At the heart of a strain wave reducer, this cam turns at up to 5,600 rpm and bends a flexible ball bearing oval, 0.23 mm out on one axis and 0.23 mm in on the other. Forward from its back face, the bearing's inner race is centred at 4 mm, 6.4 mm wide, with a 45.2 mm bore and 0.03 to 0.04 mm of radial clearance that the fit should take up; a slider drives the cam from behind by two opposite lugs, 5.97 mm wide, 2.5 mm high and 15.5 to 18 mm from the axis, and a flat washer retains it in front. It floats 0.3 mm each way round a 26 mm hub, carries 2 N m, and should have low inertia for constant reversing; 3,000 are made a year, in a shop whose grinders do only round and flat work.

No grinder here can follow an oval, so the cam is C45, soft enough to finish by milling. The bearing's own race takes the rolling contact, and the cam needs no hardening.

The oval measures 45.69 × 44.77 mm: the race's bore plus 0.03 mm of interference, with 0.23 mm added to one half axis and taken from the other. That grip holds the race and uses up the bearing's clearance. A shoulder 47.5 mm across and 0.8 mm thick sets its position, and the cam ends level with the race at 7.2 mm.

The 26.6 mm bore gives the float. A slot 6 mm wide and 3 mm deep takes the lugs. It is 42 mm long, so its rounded ends stay clear of them.

Two curved pockets in the back remove about 7 g for lower inertia. They are only 2 mm deep, which leaves the cam solid under the line of the balls at 4 mm.

The model, in CadQuery:

```python
"""Wave generator cam."""

import math

import cadquery as cq

EDGE = 0.3  # edge break
WAVE = 0.23
CAM_D, CAM_FIT = 45.2, 0.03  # the inner race is so much tight on the cam, within 0.01
BALL_Z = 30.5
INNER_RACE_W = 6.4
FLOAT = 0.3  # of the cam on the hub, each way
HUB_D = 26
HUB_Z = 20
FLANGE_T = 3.5
SLOT_W, SLOT_R = 6, 1.7
WEB_T = 3
SLIDER_Z = HUB_Z + FLANGE_T + WEB_T / 2
CAM_Z = SLIDER_Z + WEB_T / 2
CAM_W = BALL_Z + INNER_RACE_W / 2 - CAM_Z
CAM_SHOULDER_D, CAM_SHOULDER_T = 47.5, CAM_W - INNER_RACE_W
CAM_SLOT_L, CAM_SLOT_DEPTH = 42, 3
KIDNEY_PCD, KIDNEY_W, KIDNEY_DEPTH, KIDNEY_ANGLE = 35, 6, 2, 110


def oval(d):
    """Long and short half axes of a ring of that diameter when the cam has bent it."""
    return d / 2 + WAVE, d / 2 - WAVE


bore = HUB_D / 2 + FLOAT
cam = (
    cq.Workplane("XY")
    .circle(CAM_SHOULDER_D / 2)
    .extrude(CAM_SHOULDER_T)
    # finish-milled, as the shop grinds no oval
    .union(cq.Workplane("XY").ellipse(*oval(CAM_D + CAM_FIT)).extrude(CAM_W))
    .cut(cq.Workplane("XY").circle(bore).extrude(CAM_W))
)
cam = cam.faces(">Z").edges().chamfer(EDGE)
cam = cam.faces("<Z").edges(cq.selectors.RadiusNthSelector(0)).chamfer(EDGE)

# slot for the slider's lugs, on the long axis
slot = (
    cq.Workplane("XY")
    .rect(CAM_SLOT_L, SLOT_W)
    .extrude(CAM_SLOT_DEPTH)
    .edges("|Z")
    .fillet(SLOT_R)
)

# kidney pockets keep the input's inertia low, and leave the cam solid under the balls
r_in, r_out = (KIDNEY_PCD - KIDNEY_W) / 2, (KIDNEY_PCD + KIDNEY_W) / 2
s, c = math.sin(math.radians(KIDNEY_ANGLE / 2)), math.cos(math.radians(KIDNEY_ANGLE / 2))
kidney = (
    cq.Workplane("XY")
    .moveTo(r_out * s, r_out * c)
    .threePointArc((0, r_out), (-r_out * s, r_out * c))
    .tangentArcPoint((-r_in * s, r_in * c), relative=False)
    .threePointArc((0, r_in), (r_in * s, r_in * c))
    .tangentArcPoint((r_out * s, r_out * c), relative=False)
    .close()
    .extrude(KIDNEY_DEPTH)
)

result = cam.cut(slot).cut(kidney).cut(kidney.mirror("XZ"))
```
